The front of a bench instrument is a hollow ABS deck. Behind it, mains parts stand on a raised metal platform. A barrier is needed between the two. Heights are from the platform's top, sideways positions from the machine's middle.

- No finger, taken as 12 mm thick, may pass from under the deck to the mains parts.
- The deck's underside is at 20 mm. Its rear is cut open over a width of 636 mm; the platform begins 10 mm behind this cut edge.
- Inside the deck, its rounded rear corners leave about 648 mm of width.
- Cable bundles up to 3.1 mm thick pass low down, at -215 to -145 mm and at 178 to 200 mm.
- The rear hood has a flat tongue at each side, 4 mm thick, from 285 to 301 mm, with its underside at 0. It slides in from behind, to 9 mm in front of the cut edge. The barrier must keep it down and in place sideways.
- 200 a year.

This is a long, low wall with a few openings in its lower edge, so I rout it from 5 mm sheet. A laser would melt the edges, and it drives poisonous, corrosive fumes out of flame-retardant ABS. Flame-retardant ABS suits a place beside mains parts, and it bonds well to the ABS deck.

The wall is 646 mm long, which laps the deck's opening by 5 mm at each end. It is 18 mm high and is glued under the deck, with its front face 3 mm ahead of the cut edge. Its foot ends 2 mm above the platform's level and about 8.5 mm from the platform's corner, which is too narrow for a finger.

Two slots pass the cables. They are 70 and 22 mm wide and cut only 3.5 mm into the edge. From there to the platform's corner is about 10 mm, still too narrow for a finger.

Two notches, 17 mm wide, take the hood's tongues with 0.5 mm of play at each side and above. They are routed with a 2 mm cutter, and the 1 mm radius that it leaves in their inner corners still clears the tongues. If the hood's side is lifted, the tongue pushes the wall up against the deck, so the glue isn't pulled apart.

CAD program (OpenSCAD, mm):

```openscad
// Bulkhead. Keeps fingers under the deck away from the mains parts; the cables pass in its slots, and its notches take the hood's tongues.
// z = 0 lies 62 below the platform's top; the deck's cut edge is at y = 150, and the rear is at +y

$fn = 96;

PLATFORM_Z = 62;
DECK_Z = 86;
DECK_WALL = 4;
DECK_REAR = 157;
CABINET_X = 318;
COVER_WALL = 3;
DECK_NOTCH = [-CABINET_X, CABINET_X, DECK_REAR - 7, DECK_REAR + 15];
BULKHEAD_T = 5;
BULKHEAD_SLOTS = [[-215, -145], [178, 200]];
SILL_X = 285;
SILL_T = 4;
SILL_TONGUE = [16, 141];

x = CABINET_X + 5;
front = DECK_NOTCH[2] - COVER_WALL;
low = PLATFORM_Z + 2;

module rectangle(u0, u1, v0, v1, r = 0) {
    translate([u0 + r, v0 + r])
        offset(r = r)
            square([u1 - u0 - 2 * r, v1 - v0 - 2 * r]);
}

// The wall's face, drawn in x and z
module wall() {
    difference() {
        rectangle(-x, x, low, DECK_Z - DECK_WALL, 3);
        for (slot = BULKHEAD_SLOTS)
            rectangle(slot[0], slot[1], low - 5, low + 3.5, 3);
        for (side = [0, 1])
            mirror([side, 0])
                rectangle(SILL_X - 0.5, SILL_X + SILL_TONGUE[0] + 0.5,
                          low - 5, PLATFORM_Z + SILL_T + 0.5);
    }
}

translate([0, front + BULKHEAD_T, 0])
    rotate([90, 0, 0])
        linear_extrude(BULKHEAD_T)
            wall();
```
